A welded switchgear tank, filled with SF6 at 0.23 bar gauge and up to 0.39 bar when warm, has a 130 mm relief opening in its floor, closed from below by a scored foil that should tear at about 1.8 bar; this part is the seat for that closure. Against it lie a rubber gasket (2 mm thick, 130 mm bore, 180 mm outside), the foil (0.4 mm) and a steel ring (5 mm), all held by eight M6 studs on a 160 mm circle, which pass through 6.6 mm holes. The floor is 2.5 mm sheet of stainless 304, flat for 140 mm round the opening's centre, and its cut-out can be made to suit; the joint must stay gas-tight for 30 years without refilling, on 2,000 tanks a year.

Sheet of 2.5 mm would warp under the heat of eight welded studs, just where a gasket has to seal for 30 years. The seat is therefore a separate ring of 5 mm plate, twice the floor's thickness, welded into the floor. It is 304 like the tank, so that the seam joins like to like.

The bore is the full 130 mm, so the ring takes nothing from the way out for the gas. The outside is 196 mm, which keeps the seam 8 mm clear of the gasket's edge.

There are no stud holes. The studs are welded onto the face, because eight holes through the ring would be eight more places to leak. When the foil tears, the gas pushes with 0.18 x 13,270 mm² = 2.4 kN, or 300 N a stud.

The joint as drawn does not yet close: the studs' feet need room in the pieces that lie against the seat. Each weld leaves a collar round the stud's foot, about 8.5 mm across and 3.5 mm high, which the 6.6 mm holes do not clear; the steel ring would rest on the collars, 3.5 - 2.4 = 1.1 mm short of the foil, and the gasket would stay loose. The designers of gasket and foil are therefore asked for 10 mm holes, and the steel ring's designer for a counterbore 10 mm wide and 2 mm deep round each hole, on the gasket's side. That still leaves 10 mm of rubber between the holes and the bore, and the steel ring can squeeze the gasket by 2 - 1.1 = 0.9 mm, nearly half its thickness, before it meets a collar.

Laser cutting gives both circles in one pass. The plate is cold-rolled, and its smooth skin serves as the sealing face without machining.

The model, in CadQuery:

```python
"""Relief flange."""

import cadquery as cq

INSERT_T = 5
RELIEF_D = 130
RELIEF_INSERT = 196


def make_relief_flange():
    return (
        cq.Workplane("XY")
        .circle(RELIEF_INSERT / 2)
        .circle(RELIEF_D / 2)
        .extrude(-INSERT_T)
    )


result = make_relief_flange()
```
